Three of these form the triangular frame of a motion platform, lying flat on a base disc of 1,000 mm diameter with their middle lines 280 mm from its centre; 180 are needed a year. Measured from the beam's middle, M10 screws hold it down through upright sleeves, 17.9 mm across and 60 mm long, at 0 and 190 mm either way, and a 10 mm corner plate is welded on top at each end, with a flat closure over the end itself. Through each corner plate two M12 screws reach 14.5 mm down, at 281 mm along and 41 mm toward the disc's centre, and at 361 mm along and 5 mm outward, and together they lift or press with up to 13 kN.

Rectangular tube gives a closed, weldable section for the price of a saw cut. The sleeves set the height at 60 mm. The width is 100 mm because the inner M12 screw is 41 mm off the middle line, and an 80 mm tube would miss it. A length of 746 mm brings the outer corners to 498 mm from the centre, just inside the disc.

A lift of 13 kN acts 131 mm beyond the last sleeve: 1.7 kN m. With 4 mm walls the section modulus at the sleeve hole is about 20 cm³, which gives 85 MPa against 235 for S235.

The ends are sawn square, and the closures make up the angle between neighbouring beams. The sleeve holes are 18 mm, through both walls. The M12 threads are cut after welding, through corner plate and beam wall in one pass, so weld distortion can't shift one against the other.

The part in OpenSCAD (millimetres):

```openscad
// Frame beam.

$fn = 96;

PILLOW_M = 12;
PITCH = 1.75;
TAP_DRILL = 10.2;
DRILL_POINT = 140;
THIRDS = [0, 120, 240];
BEAM_L = 746;
BEAM_W = 100;
BEAM_H = 60;
BEAM_R = 6;
BEAM_AT = 280;  // from the centre to a beam's middle line
FRAME_SCREW_X = [-190, 0, 190];  // the screws take 9 of the disc's 10, and stay off the floor
BEAM_WALL = 4;
SLEEVE_HOLE = 18;
HINGE_R = 409;
PILLOW_X = 66.5;
PILLOW_BOLT_Y = 46.5;  // as far from the beams' side walls as the washers allow
BEAM_THREAD = 8;  // one thread runs through corner plate and beam wall, 14 long in all
eps = 0.01;

function point_length(d) = d / 2 / tan(DRILL_POINT / 2);

function drill_depth(thread) = thread + 3 * PITCH;

function turned(x, y, a) = [x * cos(a) - y * sin(a), x * sin(a) + y * cos(a)];

PILLOW_SPOTS = [
    for (a = THIRDS, x = [-PILLOW_X, PILLOW_X], y = [-PILLOW_BOLT_Y, PILLOW_BOLT_Y])
        turned(x, y - HINGE_R, a)
];
BEAM_HOLES = [
    for (p = PILLOW_SPOTS)
        if (abs(p[1] - BEAM_AT) < BEAM_W / 2) [p[0], p[1] - BEAM_AT]
];

module rounded_rectangle(w, h, r) {
    offset(r = r)
        square([w - 2 * r, h - 2 * r], center = true);
}

// thread, tap drill and drill point, down from z = 0
module tapped_hole(m, thread) {
    depth = drill_depth(thread);
    rotate_extrude()
        polygon([
            [0, eps],
            [0, -depth - point_length(TAP_DRILL)],
            [TAP_DRILL / 2, -depth],
            [TAP_DRILL / 2, -thread],
            [m / 2, -thread],
            [m / 2, eps]
        ]);
}

module beam() {
    difference() {
        rotate([90, 0, 90])
            linear_extrude(height = BEAM_L, center = true)
                difference() {
                    rounded_rectangle(BEAM_W, BEAM_H, BEAM_R);
                    rounded_rectangle(BEAM_W - 2 * BEAM_WALL, BEAM_H - 2 * BEAM_WALL, BEAM_R - BEAM_WALL);
                }
        for (x = FRAME_SCREW_X)
            translate([x, 0, 0])
                cylinder(d = SLEEVE_HOLE, h = BEAM_H + 2 * eps, center = true);
        for (p = BEAM_HOLES)
            translate([p[0], p[1], BEAM_H / 2])
                tapped_hole(PILLOW_M, BEAM_THREAD);  // in one with the corner plates, after welding
    }
}

beam();
```
